At the end of each drone arm this part joins a motor, giving 137 N of lift and 5.25 N m, to a 35 mm tube and houses the motor's controller; 1,200 a year work in rain and spray. From the motor's axis (x outward) and the tube's axis (z up), the tube ends at x = -52 under a separate cap with M3 screws at x = -94.5 and -85.5, y = ±23.5; the motor's post has a 28 mm pilot, a flange at z = 8 and four M3 screws on a 19 mm radius, and its 92 mm bell turns above z = 13. A 91 mm cover closes the underside at z = -15 by four M3 screws on a 40 mm radius, lets air and water through two 32 × 10 mm slots, long in x, at y = ±34.5, and carries the 48 × 42 × 13 mm controller, centred at x = -10, whose 15.6 × 8.2 mm plug goes into the tube; the motor's 21.5 × 8.4 mm plug comes down at x = 33.5, and the motor needs cooling air from below.

Cup, deck and tube seat in one thin-walled piece, 1,200 times a year, call for die casting. Walls are 2.5 mm, the deck 3 mm, and the faces lean 1.5 degrees to leave the die. The rim ends at z = 12, 1 mm under the turning bell.

Air and electronics must not share a space. The controller's room is 50 mm wide, and a wall on each side parts it from an open bay that runs up through the deck. The bays feed air to the motor and drain it.

The tube lies in a half-round seat that stops 0.5 mm below its axis, so the cap can pinch it. Lift acts about 0.1 m from the neck's end, which makes 13.7 N m. The screw ears are therefore 9 mm deep and blended by 3 mm into the shell, and webs sweep from them into the cup.

An 18 mm hole passes the supply plug, whose diagonal is 17.6 mm. A slot of about 24 × 10 mm in the deck passes the motor's plug. Pilot bore, threads, the four countersunk holes for the post's screws and the 18 mm hole, which lies across the die's pull, are machined after casting.

The model, in build123d:

```python
"""Pod base."""

import math
from build123d import *

CLEAR = {3: 3.4, 4: 4.5, 5: 5.5}  # clearance holes
TAP_DEPTH = 9  # of blind M3 threads
DRAFT = 1.5  # mouldings and die castings
TUBE_D = 35
POD_D, POD_BOTTOM, POD_TOP, POD_WALL = 94, -15, 12, 2.5
DECK_UNDER, DECK_TOP, ROOM_Y, AIR_BAY_L, AIR_BAY_STEP = 5, 8, 25, 49, -3  # the controller's sealed room lies between two open bays, which drain the motor and let its air in
NECK_D, NECK_END, NECK_SPLIT = 42, -100, 0.5
CAP_END = -49
CLAMP_EAR_H, CLAMP_EAR_END, CLAMP_EAR_R = 9, -78, 3  # the ears of cap and base, and their blend into the shell; their screws are tightened to 0.9 N m
POD_SCREWS = [(x, y) for x in (-94.5, -85.5) for y in (-23.5, 23.5)]
COVER_SCREW_R = 40
PHASE_X = 33.5
PHASE_W = 10
PHASE_L = 24
PHASE_R = 2.5
POST_PILOT_D = 28
POST_SCREW_R = 19
POST_SINK_D = 6.9


def sin(a):
    return math.sin(math.radians(a))


def cos(a):
    return math.cos(math.radians(a))


def tan(a):
    return math.tan(math.radians(a))


def turned(x, y, angle):
    return x * cos(angle) - y * sin(angle), x * sin(angle) + y * cos(angle)


def outline(corners, plane=Plane.XY):
    """A sketch through corners (x, y) or (x, y, radius)."""
    with BuildSketch() as shape:
        with BuildLine():
            Polyline(*[c[:2] for c in corners], close=True)
        make_face()
        for c in corners:
            if len(c) > 2 and c[2]:
                fillet(shape.vertices().sort_by_distance((c[0], c[1], 0))[0], c[2])
    face = shape.sketch.face()
    return plane * (face if face.normal_at().Z > 0 else -face)


UP = (Align.CENTER, Align.CENTER, Align.MIN)
DOWN = (Align.CENTER, Align.CENTER, Align.MAX)


def revolved(corners):
    """A turned shape from its corners (radius, z)."""
    with BuildPart() as shape:
        revolve(outline(corners, Plane.XZ), axis=Axis.Z)
    return shape.part


def lean(depth):
    """What a moulded or die-cast wall gives up to its draft."""
    return abs(depth) * tan(DRAFT)


def clamp_flange(inner_end):
    """Plan of the flange on either side of the pod's tube clamp, with a lobe for each screw."""
    with BuildSketch() as flange:
        with Locations(((NECK_END + inner_end) / 2, 0)):
            Rectangle(inner_end - NECK_END, NECK_D + 6)
        with Locations(*POD_SCREWS):
            Circle(5)
        fillet([v for v in flange.vertices() if NECK_END + 5 < v.X < inner_end - 1], 1.5)
    return flange.sketch


def clamp_half(shell_end, flange_end, flange_h):
    """Half of the pod's tube clamp above its split, before the tube's seat is taken out. Its ears are deep and blended, so that the screws pull along the shell."""
    with BuildPart() as half:
        with Locations(Location((NECK_END, 0, 0), (0, 90, 0))):
            Cylinder(NECK_D / 2, shell_end - NECK_END, align=UP)
        with BuildSketch(Plane.XY.offset(NECK_SPLIT)):
            with Locations(((NECK_END + shell_end) / 2, 0)):
                Rectangle(shell_end - NECK_END, 2 * NECK_D)
        extrude(amount=NECK_D, taper=DRAFT, mode=Mode.INTERSECT)
        extrude(Pos(0, 0, NECK_SPLIT) * clamp_flange(CLAMP_EAR_END), amount=CLAMP_EAR_H, taper=DRAFT)
        on_shell = half.edges().filter_by(lambda e: abs(math.hypot(e.center().Y, e.center().Z) - NECK_D / 2) < 0.01)
        fillet([e for e in on_shell if NECK_END + 1 < e.center().X < CLAMP_EAR_END and e.center().Z > 2 * NECK_SPLIT], CLAMP_EAR_R)
        extrude(Pos(0, 0, NECK_SPLIT) * clamp_flange(flange_end), amount=flange_h, taper=DRAFT)
    return half.part


COVER_SCREWS = [turned(COVER_SCREW_R, 0, a) for a in (45, 135, 225, 315)]
POST_SCREWS = [turned(POST_SCREW_R, 0, a) for a in (45, 135, 225, 315)]
TUBE_END = CAP_END  # of the tube's trough
POD_WAY_Z, POD_WAY_D = -4.5, 18  # the leads' way from the controller to the tube, which passes their XT60
POD_BOSS_H, POD_INSIDE_R = 6, POD_D / 2 - POD_WALL - lean(POD_BOTTOM)


def pod_plan(radius, length, near, far):
    """What lies inside a circle, within a length along x and between two values of y."""
    with BuildSketch() as plan:
        Circle(radius)
        with Locations((0, (near + far) / 2)):
            Rectangle(length, far - near, mode=Mode.INTERSECT)
        fillet([v for v in plan.vertices() if abs(v.Y) > 1], 2)
    return plan.sketch


def pod_room():
    """The controller's room under the deck."""
    with BuildPart() as room:
        extrude(Pos(0, 0, POD_BOTTOM) * pod_plan(POD_INSIDE_R, POD_D, -ROOM_Y, ROOM_Y), amount=DECK_UNDER - POD_BOTTOM, taper=DRAFT)
        fillet(room.edges().group_by(Axis.Z)[-1], 1)
    return room.part


def pod_bays(upper):
    """Open from the cover up through the deck, on either side of the room; they widen above the bosses for the cover's screws."""
    with BuildPart() as bay:
        if upper:
            extrude(Pos(0, 0, AIR_BAY_STEP) * pod_plan(POD_INSIDE_R - 1, POD_D, ROOM_Y + POD_WALL + 1, POD_D), amount=POD_TOP - AIR_BAY_STEP, taper=-DRAFT)
        else:
            extrude(Pos(0, 0, POD_BOTTOM) * pod_plan(POD_INSIDE_R, AIR_BAY_L, ROOM_Y + POD_WALL, POD_D), amount=AIR_BAY_STEP - POD_BOTTOM, taper=DRAFT)
    return [bay.part, bay.part.mirror(Plane.XZ)]


def pod_trough():
    """The tube's seat; its end leans back from where the tube stops."""
    with BuildPart() as trough:
        with Locations(Location((TUBE_END + 2, 0, 0), (0, 90, 0))):
            Cylinder(TUBE_D / 2, 90, align=DOWN)
        split(bisect_by=Plane((TUBE_END, 0, -TUBE_D / 2), z_dir=(cos(DRAFT), 0, -sin(DRAFT))), keep=Keep.BOTTOM)
    return trough.part


def pod_casting():
    """The pod's base as it leaves the die."""
    r, split_z = POD_D / 2, -NECK_SPLIT
    with BuildPart() as base:
        add(revolved([(0, POD_BOTTOM), (r - lean(POD_BOTTOM - split_z), POD_BOTTOM, 1.2), (r, split_z), (r - lean(POD_TOP - split_z), POD_TOP), (r - POD_WALL, POD_TOP),
                      (r - POD_WALL - 0.4, DECK_TOP, 1), (0, DECK_TOP)]))
        with BuildPart(mode=Mode.PRIVATE) as neck:
            add(clamp_half(-r + 8, -r, POD_BOSS_H).mirror(Plane.XY))
            with Locations((0, 0, POD_BOTTOM)):
                Cone(r + 0.2, r - 0.6, 8, align=DOWN, mode=Mode.SUBTRACT)  # room for the cover
        add(neck.part)
        with BuildSketch(Plane.XY.offset(split_z)):  # webs that sweep from the cup into the flanges
            with BuildLine():
                RadiusArc((-76, NECK_D / 2 + 2.9), turned(r - 0.4, 0, 128), -78)
                Polyline(turned(r - 0.4, 0, 128), (-20, 0), (-76, 0), (-76, NECK_D / 2 + 2.9))
            make_face()
            mirror(about=Plane.XZ)
        extrude(amount=-POD_BOSS_H + 1.5, taper=DRAFT)
        add([pod_room(), *pod_bays(False)], mode=Mode.SUBTRACT)
        add(pod_bays(True), mode=Mode.SUBTRACT)
        add(pod_trough(), mode=Mode.SUBTRACT)
        with BuildSketch(Plane.XY.offset(DECK_TOP + 1)):
            with Locations((PHASE_X, 0)):
                RectangleRounded(PHASE_W + 0.4, PHASE_L + 0.4, PHASE_R + 0.2)
        extrude(amount=DECK_UNDER - DECK_TOP - 2, taper=2 * DRAFT, mode=Mode.SUBTRACT)
    return base.part


with BuildPart() as base:
    add(pod_casting())
    Cylinder(POST_PILOT_D / 2 + 0.025, 2 * DECK_TOP, mode=Mode.SUBTRACT)
    with Locations(*[Location((x, y, DECK_UNDER), (180, 0, 0)) for x, y in POST_SCREWS]):
        CounterSinkHole(CLEAR[3] / 2, POST_SINK_D / 2, DECK_TOP, 90)
    with Locations(*[(x, y, POD_BOTTOM) for x, y in COVER_SCREWS]):
        Cylinder(1.5, TAP_DEPTH, align=UP, mode=Mode.SUBTRACT)  # M3
    with Locations(*POD_SCREWS):
        Cylinder(1.5, 3 * CLAMP_EAR_H, mode=Mode.SUBTRACT)  # M3
    with Locations(Location((-POD_D / 2, 0, POD_WAY_Z), (0, 90, 0))):
        Cylinder(POD_WAY_D / 2, 14, mode=Mode.SUBTRACT)

result = base.part
```
